Two 7008 angular contact bearings stand back to back on a 40 mm spindle journal, and something must hold their inner rings apart. Their facing sides are 35 mm from each other. The outer rings are held apart by a separate ring with a 61 mm bore, and any difference in length between the two changes the bearings' preload. The inner rings measure about 47.8 mm over their shoulders. A nut clamps the whole row, and it turns at up to 24,000 rpm, clean and greased. We build 1,500 spindles a year with one of these in each.

Length and squareness matter most here, since a few microns between this ring and the outer one alter the preload. The spacer is turned from bearing steel 100Cr6, and its end faces are ground in one setting together with its outer partner, so both come out equally long.

The bore is 40.05 mm. It slides on by hand, and the end faces, not the bore, set the bearings square. More play would cost balance: the ring weighs about 130 g, so even 0.025 mm off centre is 3.3 g·mm.

The outside is 47 mm, just under the rings' shoulders. The faces thus bear on the inner rings only, with a wall of 3.5 mm, and 7 mm a side stays free to the outer spacer. Edges are broken by 0.5 mm.

CAD program (build123d, mm):

```python
"""Front inner spacer."""

from typing import NamedTuple
from build123d import *

EDGE = 0.5
FRONT_BORE = 40
FRONT_SPACER = 35
FRONT_SHOULDER = 47


def drill(table):
    """Cuts a hole table into the piece that is being built."""
    down = dict(align=(Align.CENTER, Align.CENTER, Align.MAX), mode=Mode.SUBTRACT)
    for h in table:
        with Locations(*[Plane(p, z_dir=-Vector(h.along)) for p in h.places]):
            Cylinder(h.d / 2, h.depth, **down)
            if h.drill > h.depth:
                Cylinder((h.d - h.pitch) / 2, h.drill, **down)
            if h.counterbore:
                Cylinder(h.counterbore[0] / 2, h.counterbore[1], **down)
            if h.countersink:
                Cone(h.d / 2, h.countersink / 2, (h.countersink - h.d) / 2, **down)


class Turned(NamedTuple):
    """A turned shape. Steps are (diameter, to z), or (from diameter, to diameter, to z) for a cone; grooves are (root diameter, from z, to z)."""
    outside: list
    inside: list
    grooves: list = []
    recesses: list = []
    edge: float = EDGE

    def outline(self):
        """(diameter, z) round the half section, rearward along the outside first, with its square edges broken."""
        sides = []
        for steps in (self.outside, self.inside):
            starts = [0, *(step[-1] for step in steps)]
            sides.append([p for z, step in zip(starts, steps) for p in ((step[0], z), (step[-2], step[-1]))])
        points, broken = list(dict.fromkeys(sides[0] + sides[1][::-1])), []
        for before, (d, z), after in zip(points[-1:] + points, points, points[1:] + points[:1]):
            a, b = (Vector((p[0] - d) / 2, p[1] - z) for p in (before, after))
            open_edge = d and ((d, z) in sides[0] or z in (0, self.outside[-1][-1]))
            square = open_edge and abs(a.dot(b)) < 1e-6 and a.cross(b).Z < 0 and min(a.length, b.length) > 1.9 * self.edge
            cuts = [v.normalized() * self.edge for v in (a, b)] if square and self.edge else [Vector()]
            broken += [(round(d + 2 * v.X, 4), round(z + v.Y, 4)) for v in cuts]
        return broken

    def section(self):
        with BuildSketch(Plane.XZ) as half:
            Polygon(*[(d / 2, z) for d, z in self.outline()], align=None)
            for side, grooves in ((Align.MIN, self.grooves), (Align.MAX, self.recesses)):
                for d, start, end in grooves:
                    with Locations((d / 2, start)):
                        Rectangle(d / 2, end - start, align=(side, Align.MIN), mode=Mode.SUBTRACT)
        return half.sketch


def ring(outer, inner, length, edge=EDGE):
    return Turned([(outer, length)], [(inner, length)], edge=edge)


FRONT_INNER_SPACER = ring(FRONT_SHOULDER, FRONT_BORE + 0.05, FRONT_SPACER)
shape = FRONT_INNER_SPACER
holes = ()
flats = None

with BuildPart() as piece:
    revolve(shape.section(), Axis.Z)
    drill(holes)
    if flats:
        across, start, end = flats
        with Locations((0, 0, start)), PolarLocations(across / 2, 2):
            Box(across, 2 * across, end - start, align=(Align.MIN, Align.CENTER, Align.MIN), mode=Mode.SUBTRACT)

result = piece.part
```
